- Is turned by a small gear motor to raise a plate-carrying stage by 9 mm in about 3 s. If power fails, the stage must stay up.
- Datum: the upper face of a ball bearing, bore 8 mm, width 5 mm, inner ring 10.6 mm across. This bearing, not the motor, must take the weight.
- Motor, below: face at -16 mm. Its 3 mm shaft has a flat and ends at -6 mm. It gives 10 N mm, and turns at 300 rpm without load. A side opening from -7 to -14.5 mm gives access to the joint.
- Nut, above: acetal, 6 mm high, running dry with a friction of up to 0.25. Its underside travels from 4 to 13 mm.
- Stage: has a 6 mm hole round the axis, closed at 22 mm when low.
- Load: 10.5 N when lifting, 14 N at rest.
- Surroundings: dew.
- Yearly need: 150.

An M5 x 0.8 thread has a lead angle of 3.3°, far below the friction angle, so the stage can't turn it back. Lifting takes 10.5 N x 2.24 mm x tan(16.1° + 3.3°), about 8 of the motor's 10 N mm. An M6 would use nearly all of it. The 9 mm take 11.25 turns, or 2.3 s at 300 rpm.

The thread runs from 3.5 to 19 mm, so the nut stays on it over the whole travel; at the top only the 0.6 mm end chamfer is lost. A 3.8 mm relief lets the threading tool run out.

A 10 mm collar, 2 mm high, lies on the bearing's inner ring and passes the weight into it. The journal below is 7.97 mm, which leaves room for retaining adhesive. Its 3 mm socket takes 6.5 mm of the motor's shaft and stays 1.5 mm clear of the shaft's end, so no weight reaches the gearbox. An M2.5 cross hole at -10 mm, behind the side opening, takes a set screw onto the flat.

The part is turned from free-cutting 303 and passivated against dew.

The model, in CadQuery:

```python
"""Lift screw."""

import cadquery as cq

BEARING_PLAY = 0.03
SHAFT_D = 3
SCREW_D = 5
THREAD_L = 17
RELIEF_D = 3.8
RELIEF_L = 1.5
BEARING_D = 8
JOURNAL_L = 12.5
COLLAR_D = 10
COLLAR_H = 2
SOCKET_L = 8
GRUB_D = 2.5
SCREW_GRUB_Z = -10

screw = (
    cq.Workplane("XY")
    .circle(COLLAR_D / 2)
    .extrude(COLLAR_H)
    .faces(">Z")
    .workplane()
    .circle(RELIEF_D / 2)
    .extrude(RELIEF_L)
    .faces(">Z")
    .workplane()
    .circle(SCREW_D / 2)
    .extrude(THREAD_L - RELIEF_L)
    .faces(">Z")
    .edges()
    .chamfer(0.6)
    .faces("<Z")
    .workplane()
    .circle((BEARING_D - BEARING_PLAY) / 2)
    .extrude(JOURNAL_L)
    .faces("<Z")
    .workplane()
    .hole(SHAFT_D, SOCKET_L)
)

grub_hole = (
    cq.Workplane("XZ", origin=(0, 0, SCREW_GRUB_Z))
    .circle(GRUB_D / 2)
    .extrude(-BEARING_D)
)

result = screw.cut(grub_hole)
```
